Design the end segment of a robot's thumb, which is worn under a thin silicone glove. Two to a robot, 120 a year; one design for both hands would be welcome.

Everything counts from the joint at its inner end. There a 2 mm pin is fixed in the neighbouring segment's fork, whose cheeks are 6.6 mm apart, and your part turns on it. The cheeks end 2.8 mm beyond the joint, the gap between them reaches 9.5 mm from it toward the wrist, and your part curls toward the palm by up to about 77 degrees. A flat link, 1 mm thick, runs in the thumb's middle plane and makes the segment curl. It hangs on a 1.5 mm pin that your part holds, 3 mm toward the back of the hand and 3 mm toward the wrist.

In the glove there is room for 24.5 mm beyond the joint, 13.2 mm across at the end and slightly more further in; the corner at the very end is rounded by 6 mm.

The thumb presses with about 3 N. If it is pushed back with 10 N at the tip, the link's pin takes 67 N.

The part is a tongue that widens into a round tip, printed in one piece of PA12. The powder process makes the slit and the rounded end without tools, and the nylon runs on a steel pin without oil.

The tongue is 6 mm wide, with 0.3 mm to each cheek. A slit of 1.4 mm down its middle takes the link and leaves 2.3 mm of nylon on both sides, so the link's pin is held at both ends. Under 67 N it presses on 1.5 x 4.6 mm with about 10 MPa.

The joint's hole is 2.3 mm, to turn on its pin; the link pin's is 1.5 mm, to grip it. Both have more than 1.5 mm of wall; only at the tongue's two flanks does the rounding on the back thin the link pin's to about 1 mm.

The tip is 13 mm thick, tapers to 11 and ends 23 mm from the joint, with a 5 mm rounding, so its end doesn't cut the glove. Its rim beside the tongue, 8.5 mm from the joint, and the tongue's outer edges on the back, as far as round the link's pin, are rounded by 0.5 mm. A bent thumb stretches the glove over them, and sharp ones could cut it. The slit's edges between them stay square: the glove runs straight across its 1.4 mm and isn't bent round them.

Left and right halves are alike, and so it fits either hand.

CAD program (CadQuery, mm):

```python
"""Thumb tip."""

import math
import cadquery as cq

SEGMENTS = (37, 23, 18)
LINK_PIN = (3, 3)  # a link's pin from its joint: across the finger, and toward the wrist
SLIT = 0.7
TONGUE = 3
FINGER_D = 14
JOINT_EYE = 5.6
LINK_EYE = 4.6
JOINT_PIN, SMALL_PIN, PIN_PLAY = 2, 1.5, 0.3
GLOVE_EDGE = 0.5  # rounds the edges that the glove is stretched over


def finger_tip(d, start, end):
    lean = math.atan2(1, end - start)
    edge_leg = GLOVE_EDGE / math.tan(math.pi / 4 - lean / 2)
    tip_leg = (d / 2 - 1.5) / math.tan(math.pi / 4 + lean / 2)
    across, along = math.sin(lean), math.cos(lean)
    return (
        cq.Workplane("XZ")
        .moveTo(0, -start)
        .lineTo(d / 2 - edge_leg, -start)
        .tangentArcPoint((d / 2 - edge_leg * across, -start - edge_leg * along), relative=False)
        .lineTo(d / 2 - 1 + tip_leg * across, -end + tip_leg * along)
        .tangentArcPoint((d / 2 - 1 - tip_leg, -end), relative=False)
        .lineTo(0, -end)
        .close()
        .revolve(360, (0, 0, 0), (0, 1, 0))
    )


long, d = SEGMENTS[1], 13

# The outline's round corner is the eye about the link's pin; the notch at -y clears a pin that only the other fingers have
segment = (
    cq.Workplane("YZ")
    .workplane(offset=-TONGUE)
    .polyline([(-5, -8.5), (-1.6, -4.8), (-1.6, 1.65), (5.3, 8.55), (5.3, -10), (-5, -10)])
    .close()
    .extrude(2 * TONGUE)
    .edges(cq.selectors.NearestToPointSelector((0, -1.6, -4.8)))
    .fillet(1.5)
    .edges(cq.selectors.NearestToPointSelector((0, 5.3, 8.55)))
    .fillet(LINK_EYE / 2)
)
segment = segment.faces(">Y").edges("|Z").fillet(GLOVE_EDGE)  # the back's edges; it runs on round the eye

joint_eye = cq.Workplane("YZ").circle(JOINT_EYE / 2).extrude(TONGUE, both=True)
slit = cq.Workplane("XY").box(2 * SLIT, 2 * FINGER_D, 17).translate((0, 0, 1.5))
joint_hole = cq.Workplane("YZ").circle((JOINT_PIN + PIN_PLAY) / 2).extrude(FINGER_D / 2, both=True)
link_hole = cq.Workplane("YZ").center(*LINK_PIN).circle(SMALL_PIN / 2).extrude(FINGER_D / 2, both=True)

result = (
    segment.union(joint_eye)
    .union(finger_tip(d, 8.5, long))
    .cut(slit)
    .cut(joint_hole)
    .cut(link_hole)
)
```
